The lid under a robot's camera head comes off for service and must shut out dust and splashes again (IP54). The gasket lies between the lid and the case's end face.
- Case: 146 × 136 outside with 10 mm corners. Walls are 4 thick at the ends of the 146 length and 6 at the other two sides. A boss of 6 mm radius surrounds each corner screw and joins the walls.
- Screws: M4 at ±66 / ±61.
- Round each screw the lid has a pad 7 across, which stands on the case and holds the gap at 2 mm.
- The lid is sintered plastic and gives a little between its screws, so the seal must need little force.
- 120 a year, plus spares.

A soft lid over a fixed 2 mm gap calls for a soft seal. Closed-cell foam 3 thick is squeezed by a third, which follows small waves in the lid without bending it. Hard rubber would lift it between the screws.

The outline repeats the case's end face: 146 × 136 outside, 4 and 6 wide along the walls, and wider at the corner bosses. The foam uses all the width there is, and nothing hangs into the case where leads run.

The screw holes are 7.2, not just clear of the M4 thread, because the lid's 7 mm pads must pass through and meet the case. The pads take the screws' force, so tightening cannot crush the foam. Toward the inside 2.4 of foam remains round each hole.

The gasket is cut flat from sheet in one piece, so no joint can open.

The model, in build123d:

```python
"""Lid gasket."""

import math
from build123d import *

SEAL_T = 3
CASE = (146, 136)
CASE_R = 10
CASE_WALL = (4, 6)
CASE_SCREWS = [(x, y) for x in (-66, 66) for y in (-61, 61)]
LID_PAD = 7


def outline(points, plane=Plane.XY):
    """A face through points (u, v), each with its corner radius if it has one."""
    turn = sum(a[0] * b[1] - b[0] * a[1] for a, b in zip(points, [*points[1:], points[0]]))
    points = list(points if turn > 0 else points[::-1])
    spots, edges = [], []
    for before, here, after in zip([points[-1], *points], points, [*points[1:], points[0]]):
        p, radius = Vector(here[:2]), here[2] if len(here) > 2 else 0
        back, on = (Vector(before[:2]) - p).normalized(), (Vector(after[:2]) - p).normalized()
        half = math.acos(max(back.dot(on), -1)) / 2
        reach = radius / math.tan(half)
        spots.append((p + back * reach, p + (back + on).normalized() * (radius / math.sin(half) - radius) if radius else None, p + on * reach))
    for (start, middle, end), following in zip(spots, [*spots[1:], spots[0]]):
        if middle is not None:
            edges.append(Edge.make_three_point_arc(start, middle, end))
        if (following[0] - end).length > 1e-6:
            edges.append(Edge.make_line(end, following[0]))
    return plane * Face(Wire(edges))


def mirrored(half):
    """Both sides of an outline that is given for u > 0."""
    return [*half, *[(-p[0], *p[1:]) for p in half[::-1]]]


def oblong(size, radius):
    return mirrored([(size[0] / 2, -size[1] / 2, radius), (size[0] / 2, size[1] / 2, radius)])


def rounded(size, radius, plane=Plane.XY):
    return outline(oblong(size, radius), plane)


def case_plan(margin=0):
    return rounded([side + 2 * margin for side in CASE], CASE_R + margin)


def case_section(corner=6):
    """The case's walls, with a boss round each corner screw."""
    with BuildSketch() as room:
        Rectangle(CASE[0] - 2 * CASE_WALL[0], CASE[1] - 2 * CASE_WALL[1])
        with Locations(*CASE_SCREWS):
            Circle(corner, mode=Mode.SUBTRACT)
        for x, y in CASE_SCREWS:
            with Locations((x + math.copysign(corner, x), y), (x, y + math.copysign(corner, y))):
                Rectangle(2 * corner, 2 * corner, mode=Mode.SUBTRACT)
    with BuildSketch() as section:
        add(case_plan())
        add(room.sketch, mode=Mode.SUBTRACT)
    return section.sketch


section = case_section()
ports = CASE_SCREWS
thickness = SEAL_T
hole = LID_PAD + 0.2

with BuildPart() as sheet:
    extrude(section, thickness)
    with Locations(*ports):
        Hole(hole / 2)

result = sheet.part
```
